In the plastic turret of a micro servo, a bearing has to guide the 4.94 mm brass output shaft. Depths count down from the shoulder at the top of its seat. The seat is 5.95 mm across and surrounds the bearing to a depth of 0.9 mm. From 1.15 mm down, a stop pin swings past at 3.1 mm from the axis. A collar on the shaft, 5.8 mm across, lies at 2.05 mm and must meet the bearing when the shaft is pulled. The shaft turns back and forth at up to 100 rpm in grease and presses sideways with 53 N at stall. Each servo has one, so 200,000 are needed a year.

Length is short here: the collar leaves 2.05 mm. The bush takes 1.9 mm of it, which leaves a gap of 0.15 mm to the collar. With the edges broken, 1.7 mm carries the load: 53 / (5 x 1.7) = 6.2 MPa. Phosphor bronze bears that at this speed, where bare plastic would wear oval.

The outside is 6 mm, 0.05 mm tight in the seat, with a 0.3 mm lead-in at the end that enters first. The knurl that holds it covers only the 0.9 mm inside the seat. Below that the surface stays plain, because the stop pin passes 0.1 mm away.

The bore is reamed to 5 mm while the bush is loose. Pressing closes it by less than 0.01 mm, because the plastic seat gives way far more than the bronze, and the 4.94 mm shaft still runs free, with about 0.05 mm of play. Turning, knurling and reaming are done in one holding, so bore and outside run true to each other.

The model, in build123d:

```python
"""Output bush. Journal bearing of the output, which also takes a pull on it; knurled at its upper end and pressed into the turret

Origin: the middle of its lower end, 1.9 under the seat's shoulder, with z up. The knurl is not drawn."""

from collections import namedtuple
from build123d import *

lead_in = 0.3
edge_break = 0.1
Gear = namedtuple("Gear", "module teeth shift tip face root_round thinning")
wheel_a = Gear(0.2, 42, -0.4, 8.64, 0.8, 0.06, 0.02)
wheel_b = Gear(0.2, 49, -0.4, 10.04, 0.8, 0.05, 0.02)
pinion_b = Gear(0.2, 12, 0.3, 2.92, 1.8, 0.06, 0.01)
output_wheel = Gear(0.3, 32, -0.45, 9.9, 3.5, 0.12, 0)
boss_h = 0.1
wheel_gap = 0.4
end_play, top_play = 0.05, 0.15  # at each thrust face of a stack, and over it
bush_d = 6
bush_bore = 5
bush_top = 26.7
deck_z = 15.7
deck_t = 1.1
thrust_h = 0.2
deck_top = deck_z + deck_t
gear_a_z = deck_top + thrust_h + end_play
gear_b_z = gear_a_z + wheel_a.face + wheel_gap
output_z = gear_b_z + wheel_b.face + pinion_b.face + 2 * end_play
wheel_top = output_z + boss_h + output_wheel.face
bush_z = wheel_top + boss_h + top_play
bush_l = bush_top - bush_z


def turned(profile):
    """The solid of a half section (radius, z) about z."""
    with BuildPart(mode=Mode.PRIVATE) as solid:
        with BuildSketch(Plane.XZ):
            Polygon(*profile, align=None)
        revolve(axis=Axis.Z)
    return solid.part


def through_bore(diameter, length, lower, upper):
    """A bore along z with a lead-in at each mouth."""
    r = diameter / 2
    return turned([(0, 0), (r + lower, 0), (r, lower), (r, length - upper), (r + upper, length), (0, length)])


with BuildPart() as bush:
    r = bush_d / 2
    add(turned([(0, 0), (r, 0), (r, bush_l - lead_in), (r - edge_break, bush_l), (0, bush_l)]))
    add(through_bore(bush_bore, bush_l, edge_break, edge_break), mode=Mode.SUBTRACT)

result = bush.part
```
